Steering torque leaves a mini servo through this piece, which also turns the position sensor. Heights are from the pedestal it rests on.

- Driving pinion: module 0.5, 25° flanks, 8 teeth shifted +0.15, tip 5.14 mm, axis 7.25 away, from -0.25 to 4.35; reduction 21 : 8.
- Cover: round room 11.5 across, ceiling at 4.55 with a 0.35 mm bevel round it, bearing bore 6.04 up to 5.55, in a 7.2 mm collar that hangs to 3.75.
- Sensor shaft: 2 mm steel, flat 1.5 across from 0.95 to 3.45, facing away from the pinion at mid-travel, no lost motion.
- Stop faces: 112° each side of the direction away from the pinion, top at -0.15, round a 4.8 mm tower and blended into it with 1.2 mm radii, over ribs at -2.05. Travel ends at 95°.
- Arm: 44-tooth, 5.9 mm spline ending at 9.95, 2.5 mm tapping screw.

It takes 0.3 N m, 25 N sideways at the end and 100 N down, greased, sometimes damp. Make 200,000 a year.

At 0.3 N m the teeth carry 0.3 / 0.00525 = 57 N, and the arm's spline sits on the same piece. Glass-filled nylon is tough enough for both, and one moulding joins wheel, journal, spline and stop.

The wheel has 21 teeth over 4.3 mm, nearly the full height of the room. The journal is 5.94 mm, leaving 0.1 mm for swelling in damp. A groove in the wheel's top takes the cover's collar, which also holds the gear down.

The lug underneath is 34° wide. Half of that from 112° gives the 95° stop. It is 1.7 mm deep, clear of the ribs, with rounded inner corners and root. A recess either side of it evens the walls.

The sensor's shaft enters a D-shaped bore. Two small ribs in the bore are crushed 0.04 mm by the shaft's flat and take out lost motion. From the other end, a 2 mm pilot 5.6 mm deep takes the arm's screw.

The part in CadQuery (millimetres):

```python
"""Output gear. Its origin lies in the wheel's underside, drawn 0.05 above the pedestal; the pinion lies toward -x.

BLOCK_H, RING_H, CEILING, PEDESTAL_Z and OUTPUT_Z are heights from the cover's lower edge, 5.05 below the pedestal's top.
"""

from math import atan, cos, degrees, hypot, pi, radians, sin, sqrt, tan
import cadquery as cq


class Gear:
    def __init__(self, teeth, shift, tip_d):
        self.teeth, self.shift, self.tip_d = teeth, shift, tip_d


class Stage:
    def __init__(self, module, angle, centres, backlash, pinion, wheel):
        self.module, self.angle, self.centres, self.backlash = module, angle, centres, backlash
        self.pinion, self.wheel = pinion, wheel


EDGE_R = 0.2
BOSS_DRAFT = 1
WALL = 0.8
INSIDE_R = 0.3
MOUTH = 0.15
END_PLAY = 0.05
FLOAT = 0.1
WHEEL_PLAY = 0.15
BLOCK_H = 10.4
RING_H = 10.6
CEILING = BLOCK_H - WALL
COLLAR_D, COLLAR_H = 7.2, 0.8  # round the output gear's journal
OUTPUT_X = 7.25
STAGE_4 = Stage(0.5, 25, OUTPUT_X, 0.05, Gear(8, 0.15, 5.14), Gear(21, -0.15, 11.24))
TIP_CLEARANCE = 0.2  # in modules
PEDESTAL_Z = 5.05
OUTPUT_Z = PEDESTAL_Z + END_PLAY
SPLINE_D, SPLINE_ROOT_D, SPLINE_TEETH, SPLINE_H, SPLINE_EDGE_R = 5.9, 5.5, 44, 4.3, 0.5  # 44-tooth servo spline for the car's steering arm
SPLINE_TIP, SPLINE_FOOT = 0.28, 0.84  # widths of a tooth, as shares of the pitch
DISH_D, DISH_DEPTH, ARM_HOLE_MOUTH = 4.7, 0.1, 2.4
ARM_HOLE_D, ARM_HOLE_DEPTH = 2, 5.6  # pilot for the arm's 2.5 tapping screw
OUTPUT_WHEEL_H, TIP_CHAMFER = 4.3, 0.3
JOURNAL_D = 5.94
RECESS_R, RECESS_W, RECESS_DEPTH = 2.7, 1.2, 1.8
LUG_ANGLE, LUG_INNER_R, LUG_OUTER_R, LUG_H, LUG_CORNER_R = 34, 2.6, 4.5, 1.7, 0.9  # its inner corners clear the blends between the stop faces and the tower
KEY_Z, KEY_PLAY, KEY_RAMP, FLAT_RELIEF, CRUSH, CRUSH_R, CRUSH_PITCH = 1.1, 0.02, 0.6, 0.1, 0.04, 0.25, 0.9
SPLINE_Z = RING_H - OUTPUT_Z + 2 * END_PLAY
POT_SHAFT_D = 2
POT_FLAT = 1.5
POT_FLAT_L = 2.5


def polar(radius, angle):
    return radius * cos(radians(angle)), radius * sin(radians(angle))


def teeth(stage, gear, mate, turn, height):
    """Involute spur teeth; one arc forms each root, clear of the mate's tips. A gap is centred at the angle turn."""
    alpha, tip = radians(stage.angle), gear.tip_d / 2
    base = stage.module * gear.teeth / 2 * cos(alpha)
    root = stage.centres - mate.tip_d / 2 - TIP_CLEARANCE * stage.module
    half_gap = (pi / 2 - 2 * gear.shift * tan(alpha) + stage.backlash / stage.module / 2) / gear.teeth - tan(alpha) + alpha

    def flank(roll, side):
        return polar(base * hypot(1, roll), side * degrees(half_gap + roll - atan(roll)))

    def bottom(roll):
        """The lowest radius of the arc that leaves both flanks at that roll."""
        return base * (roll + (1 - sin(half_gap + roll)) / cos(half_gap + roll))

    start = min((k / 1000 for k in range(500)), key=lambda roll: abs(bottom(roll) - root))
    end = sqrt(((tip + stage.module / 25) / base) ** 2 - 1)
    left, right = ([flank(start + (end - start) * k / 5, side) for k in range(6)] for side in (1, -1))
    gap = (
        cq.Workplane("XY")
        .moveTo(*left[0])
        .spline(left[1:], includeCurrent=True)
        .lineTo(tip + stage.module, 0)
        .lineTo(*right[-1])
        .spline(right[-2::-1], includeCurrent=True)
        .threePointArc((bottom(start), 0), left[0])
        .close()
        .extrude(height)
    )
    outline = cq.Workplane("XY").circle(tip).extrude(height).faces(">Z").edges().chamfer(TIP_CHAMFER)
    for k in range(gear.teeth):
        outline = outline.cut(gap.rotate((0, 0, 0), (0, 0, 1), turn + 360 * k / gear.teeth))
    return outline


def wheel_of(stage, toward, height):
    """With a gap toward its pinion."""
    return teeth(stage, stage.wheel, stage.pinion, toward, height)


def sector(inner, outer, start, angle):
    middle, end = start + angle / 2, start + angle
    return (
        cq.Workplane("XY")
        .moveTo(*polar(inner, start))
        .lineTo(*polar(outer, start))
        .threePointArc(polar(outer, middle), polar(outer, end))
        .lineTo(*polar(inner, end))
        .threePointArc(polar(inner, middle), polar(inner, start))
        .close()
    )


def flatted(diameter, across):
    return cq.Sketch().circle(diameter / 2).push([(across, 0)]).rect(diameter, diameter, mode="s").reset()


def socket(diameter, depth):
    """A flat-ended hole along +z, with a lead-in at its mouth."""
    hole = cq.Workplane("XY").circle(diameter / 2).extrude(depth)
    return hole.union(cq.Workplane(obj=cq.Solid.makeCone(diameter / 2 + MOUTH, diameter / 2, MOUTH)))


top = SPLINE_Z + SPLINE_H
tooth = ((SPLINE_ROOT_D, -SPLINE_FOOT), (SPLINE_D, -SPLINE_TIP), (SPLINE_D, SPLINE_TIP), (SPLINE_ROOT_D, SPLINE_FOOT))

# Fine straight spline, rounded at its end
blank = cq.Workplane("XY").circle(JOURNAL_D / 2).extrude(top).faces(">Z").edges().fillet(SPLINE_EDGE_R)
gear = (
    cq.Workplane("XY", origin=(0, 0, SPLINE_Z))
    .polyline([polar(d / 2, 360 * (k + share / 2) / SPLINE_TEETH) for k in range(SPLINE_TEETH) for d, share in tooth])
    .close()
    .extrude(SPLINE_H)
    .intersect(blank)
)

# Shallow dish in the end, round the hole for the arm's screw
gear = gear.cut(cq.Solid.makeCone(DISH_D / 2 - DISH_DEPTH, DISH_D / 2, DISH_DEPTH, cq.Vector(0, 0, top - DISH_DEPTH)))

# Wheel, with its tips chamfered under the cover's edge and a groove for the cover's collar
groove = (
    cq.Workplane(cq.Plane((0, 0, OUTPUT_WHEEL_H), (1, 0, 0), (0, 0, -1)))
    .circle(COLLAR_D / 2 + WHEEL_PLAY)
    .extrude(OUTPUT_Z + OUTPUT_WHEEL_H - (CEILING - COLLAR_H - FLOAT), taper=BOSS_DRAFT)
)
journal = cq.Workplane("XY").circle(JOURNAL_D / 2).extrude(SPLINE_Z)
wheel = wheel_of(STAGE_4, 180, OUTPUT_WHEEL_H).cut(groove).union(journal)
gear = wheel.union(gear)

# Stop lug under the wheel, rounded at its root, and a recess to both sides of it that evens the walls
lug = (
    sector(LUG_INNER_R, LUG_OUTER_R, -LUG_ANGLE / 2, LUG_ANGLE)
    .extrude(-LUG_H)
    .edges("|Z")
    .edges("<X")
    .fillet(LUG_CORNER_R)
)
gear = (
    gear.union(lug)
    .edges()
    .filter(lambda e: abs(e.Center().z) < END_PLAY and e.Center().Length < LUG_OUTER_R - EDGE_R)
    .fillet(EDGE_R)
)
recess = (
    cq.Sketch()
    .push([(RECESS_R, RECESS_DEPTH / 2)])
    .trapezoid(RECESS_W, RECESS_DEPTH, 90 - BOSS_DRAFT)
    .reset()
    .vertices(">Y")
    .fillet(INSIDE_R)
    .reset()
)
gear = gear.cut(
    cq.Workplane("XZ")
    .placeSketch(recess)
    .revolve(360 - 2 * LUG_ANGLE, (0, 0, 0), (0, 1, 0))
    .rotate((0, 0, 0), (0, 0, 1), LUG_ANGLE)
)

# Keyed bore for the shaft; two crush ribs on its flat, behind a ramp, take out the lost motion
bore = POT_SHAFT_D + KEY_PLAY
rib_x = POT_FLAT - POT_SHAFT_D / 2 - CRUSH + CRUSH_R
key = (
    flatted(bore, POT_FLAT + FLAT_RELIEF + KEY_PLAY / 2)
    .push([(rib_x, -CRUSH_PITCH / 2), (rib_x, CRUSH_PITCH / 2)])
    .circle(CRUSH_R, mode="s")
    .reset()
)
gear = (
    gear.cut(socket(bore, KEY_Z))
    .cut(cq.Workplane("XY", origin=(0, 0, KEY_Z)).placeSketch(key).extrude(POT_FLAT_L))
    .cut(cq.Solid.makeCone(bore / 2, bore / 2 - KEY_RAMP, KEY_RAMP, cq.Vector(0, 0, KEY_Z)))
    .copyWorkplane(cq.Workplane("XY", origin=(0, 0, top - DISH_DEPTH)))
    .pushPoints([(0, 0)])
    .cskHole(ARM_HOLE_D, ARM_HOLE_MOUTH, 90, ARM_HOLE_DEPTH)
)

result = gear
```
